A valve spring has to pull its valve shut through this piece. The valve's stem is 5.45 mm across and carries a DIN 6799 clip, 9 mm outside and 0.7 mm thick, in a groove. The clip rests on the piece's upper side; call that plane 0, positive towards the stem's end.

The spring's end bears at -2 mm. It is 19 mm outside and 14.6 mm inside, and must stay centred. It pushes with 67 N when the valve is shut and about 127 N when it is open. The clip must not work its way out sideways at 1,500 strokes a minute.

The stem ends at +4 mm, where a rocker presses on it. The stem's seal reaches up to -17 mm, and the valve moves 4.9 mm towards it. Everything runs in hot oil mist. Two go into each engine, 400,000 a year.

The shape is a stepped ring with no undercut, so it can be pressed from steel powder, sintered and tumbled, with no machining.

A flange 19 mm across and 2 mm thick covers the spring's end. Below it a 14 mm boss enters the spring with 0.3 mm to spare all round. The boss ends at -4.5 mm, so 7.6 mm remain to the seal at full lift. The 5.6 mm bore slides over the stem with 0.15 mm play.

A rim 0.9 mm high surrounds the clip. It is 9.4 mm inside at its foot, so the 9 mm clip can shift only 0.2 mm and cannot leave its groove. To fit the clip, the assembler pushes the retainer down against the spring until the rim clears the groove. The rim stays well below the stem's end, out of the rocker's way.

CAD program (OpenSCAD, mm):

```openscad
// Retainer.

$fn = 96;

// the rim keeps the clip in its groove
profile = [
    [2.8, 0], [2.8, -4.5], [7, -4.5], [7, -2], [9.5, -2],
    [9.5, 0], [7, 0], [6.8, 0.9], [4.9, 0.9], [4.7, 0],
];

rotate_extrude()
    polygon(profile);
```
